We need the block that joins a gripper's moving jaw to its steel finger. Measure x outward from the gripper's middle with the jaws open.

Above: the jaw's flat underside, with M6 threads at x = 37 and 49.5 on the centre line, contact reaching to x = 75. Below, 43 mm down: the finger's top, 30 mm along x and 40 mm wide. Two M6 screws, 22 mm apart across the width, come up through the finger and stand out 12 mm.

In its outermost setting the finger's screws are at x = 72 and its outer edge at x = 81. Users must be able to reset it up to 33 mm farther in. The jaw itself moves 13 mm, and no blank size may fall between two settings. The finger is 80 mm long, and its tip pushes with 540 N. The arm carries this block, so weight counts. Coolant everywhere. 120 a year.

Weight on the arm points to aluminium. I mill it from 6061 bar: 52 × 40 × 43 mm, as wide as the finger and reaching out to its edge at x = 81.

The settings must be closer together than the 13 mm stroke. Four rows 11 mm apart, at x = 72, 61, 50 and 39, cover the 33 mm with 2 mm of overlap. Each row has two M6 threads 16 mm deep for the 12 mm of screw.

The block's own two screws come from below, through 11 mm counterbores 23 mm deep. That leaves 20 mm under their heads and keeps them out of the finger's way. Between a counterbore and the nearest thread there is still 2.5 mm of metal.

At the tip, 540 N × 123 mm = 66 N m tries to lever the block off about x = 75. The inner screw, 38 mm away, takes about 1.2 kN of that, far below an M6's clamping force. The block is painted, with its seating faces left bare.

The part in build123d (millimetres):

```python
"""Jaw carrier."""

from build123d import *

JAW = (52, 40, 43)
JAW_X = 55
FINGER_ROWS = (72, 61, 50, 39)
CLEAR = {2.5: 2.9, 3: 3.4, 4: 4.5, 5: 5.5, 6: 6.6, 8: 9, 10: 11}
Z = Vector(0, 0, 1)
CUT = Mode.SUBTRACT
STANDING = (Align.CENTER, Align.CENTER, Align.MIN)


def facing(point, way):
    return Plane(point, z_dir=way).location


def rods(d, points, way, length, mode=Mode.ADD):
    with Locations(*[facing(p, way) for p in points]):
        Cylinder(d / 2, length, align=STANDING, mode=mode)


def holes(d, points, way, depth):
    rods(d, points, way, depth, CUT)


def level(points, z):
    return [(x, y, z) for x, y in points]


def outline(points):
    """A face through points; a third number chamfers that corner."""
    corners = []
    for k, p in enumerate(points):
        here = Vector(p[:2])
        corners += [here + (Vector(q[:2]) - here).normalized() * p[2] for q in (points[k - 1], points[(k + 1) % len(points)])] if p[2:] else [here]
    face = Face(Wire.make_polygon(corners))
    return face if face.normal_at().Z > 0 else -face


def along_z(face, z0, z1, mode=Mode.ADD):
    extrude(Plane.XY.offset(z0) * face, z1 - z0, dir=Z, mode=mode)


def oblong(u0, u1, v0, v1, r=0):
    face = outline([(u0, v0), (u1, v0), (u1, v1), (u0, v1)])
    return face.fillet_2d(r, face.vertices()) if r else face


CARRIER_SCREWS, FINGER_SCREWS = [(37, 0), (49.5, 0)], [(FINGER_ROWS[0], -11), (FINGER_ROWS[0], 11)]

l, w, h = JAW
with BuildPart() as part:
    along_z(oblong(JAW_X - l / 2, JAW_X + l / 2, -w / 2, w / 2, 2), -h, 0)
    holes(CLEAR[6], level(CARRIER_SCREWS, 0), -Z, h)
    holes(11, level(CARRIER_SCREWS, -h), Z, h - 20)
    holes(6, [(x, y, -h) for x in FINGER_ROWS for _, y in FINGER_SCREWS], Z, 16)

result = part.part
```
